We need the piece that carries the outer end of a reducer's input shaft at a robot's shoulder, and keeps the reducer's grease off the belt. 1,000 a year.

Datum: the outer face of the arm's cheek, z positive towards the belt.
- Cheek: bore 64 H7, 6 mm deep; machined face 88 mm across. Behind it the reducer's ring has sixteen M4 threads on a 77 mm circle, reached through the cheek. At least eight of their screws must bear on the cheek itself, with 7 mm heads; the others are free for you.
- Shaft: 15 mm journal for a 15 × 28 × 7 bearing at z −4 to +3, then an 18 mm track for an 18 × 30 × 4 seal at z −8 to −4.
- Wave generator: begins at z −9.
- Pulley: 54 mm across from z +7, with an 18 mm nose down to the bearing. Its belt may run as low as z +8.2.

Load: 150 N of belt pull at z +13, at up to 4,700 rpm.

The housing has to put the bearing on the reducer's axis, so everything hangs on the 64 mm bore. I turn it from 6061-T6, with a 63.98 mm spigot and the seats for bearing and seal cut in one set-up. The load is small, and aluminium suits it.

The spigot is 5.5 mm long, so it ends 0.5 mm short of the reducer's ring and the flange seats on the cheek alone. Grease could still creep past the spigot and out under the flange, so the flange is bedded in liquid gasket at assembly. A 38 mm nose goes on to z −8 round the seal, 1 mm clear of the wave generator. The bearing goes in from the reducer's side against a shoulder at z +3, and the seal follows it. A 22 mm hole lets the pulley's nose reach the inner ring.

The flange is 87 mm across and only 3 mm thick: with 4 mm screw heads on it, the belt still clears them by 1.2 mm. Eight 4.5 mm holes take longer ring screws, which hold the housing as well. Eight 7.5 mm holes between them let the other heads down to the cheek.

CAD program (CadQuery, mm):

```python
"""J2 input housing."""

import cadquery as cq

# the strain wave unit; z = 0 is the flexspline's flange
spline_pcd, taps, bore = 77, 16, 64
seal, width = 30, 4  # J2 input seal: outside, width
INPUT_FLANGE = 3  # of the input housings: the belts run clear over the heads of its screws
od, rim, hub = 28, 43.5, 27
lead = 0.5
spigot = bore / 2 - 0.01

# A half section (r, z) revolved about z.
profile = [
    (od / 2, width - 8),
    (seal / 2, width - 8),
    (seal / 2, -8 + lead),
    (seal / 2 + lead, -8),
    (seal / 2 + 4 - lead, -8),
    (seal / 2 + 4, -8 + lead),
    (seal / 2 + 4, -5.5),
    (spigot - lead, -5.5),
    (spigot, -5.5 + lead),  # the spigot ends in the cheek, short of the circular spline's teeth
    (spigot, 0),
    (rim, 0),
    (rim, INPUT_FLANGE),
    (hub, INPUT_FLANGE),
    (hub, 6 - lead),
    (hub - lead, 6),
    (od / 2 - 3, 6),
    (od / 2 - 3, 3),
    (od / 2, 3),
]
housing = cq.Workplane("XZ").polyline(profile).close().revolve(360, (0, 0), (0, 1))

# Its own screws, and room for the heads of the spline screws between them.
for start, d in ((0, 4.5), (360 / taps, 7.5)):
    holes = (
        cq.Workplane("XY")
        .polarArray(spline_pcd / 2, start, 360, taps // 2)
        .circle(d / 2)
        .extrude(INPUT_FLANGE)
    )
    housing = housing.cut(holes)

result = housing
```
